Background: the tilt of a microphone mount is locked by a screw turned with finger and thumb. This is the grip on that screw.

Interfaces, measured outward from the screw's shoulder:
- the shoulder is 10 mm across, and a knurled steel stub, 5.9 mm in diameter and 20 mm long, stands on it;
- shoulder and grip sit in a hole 11.3 mm across, whose surrounding wall ends at 2.5 mm;
- beyond that wall the grip may sweep a radius of 21 mm about the screw.

The user must be able to apply 1 N m with bare fingers. It must never slip on the stub, and no steel should show at the end. Used indoors, handled daily, black.

Yearly need: 50,000.

To reach 1 N m with fingers I want span: across 30 mm it takes 33 N at each tip. That stays well inside the 21 mm sweep.

The grip is glass-filled nylon (PA6-GF30), coloured black and moulded straight over the stub, so the plastic fills the knurl and no fastener is needed. The hub is 10 mm across, because it has to turn in the 11.3 mm hole. That leaves 2 mm of plastic round the stub, and at 22 mm long it also closes 2 mm over the end.

The wings are 12 mm wide and 2.8 mm thick, close enough to the hub's wall to cool evenly. At the hub, 33 N × 10 mm over a section of 12 x 2.8 mm gives 21 MPa. They start 9 mm out from the shoulder, 6.5 mm clear of the wall, which leaves room for fingertips. The edges are rounded by 0.4 mm.

The model, in CadQuery:

```python
"""Wing."""

import cadquery as cq

EDGE = 0.4
WING_SPAN = 30
WING_T = 2.8
SHANK_D = 5.9
STUB_L = 20
HUB_D = 10
HUB_L = 22
WING_W = 12
WING_R = 1

wing = (
    cq.Workplane("XY", origin=(0, 0, HUB_L - WING_R - WING_W / 2))
    .box(WING_SPAN, WING_T, WING_W)
    .edges("|Y")
    .fillet(WING_R)
    .faces("|Y")
    .edges()
    .fillet(EDGE)
)

hub = (
    cq.Workplane("XY")
    .circle(HUB_D / 2)
    .extrude(HUB_L)
    .faces(">Z")
    .edges()
    .fillet(2 * EDGE)
)

shank = cq.Workplane("XY").circle(SHANK_D / 2).extrude(STUB_L)

result = wing.union(hub).cut(shank)
```
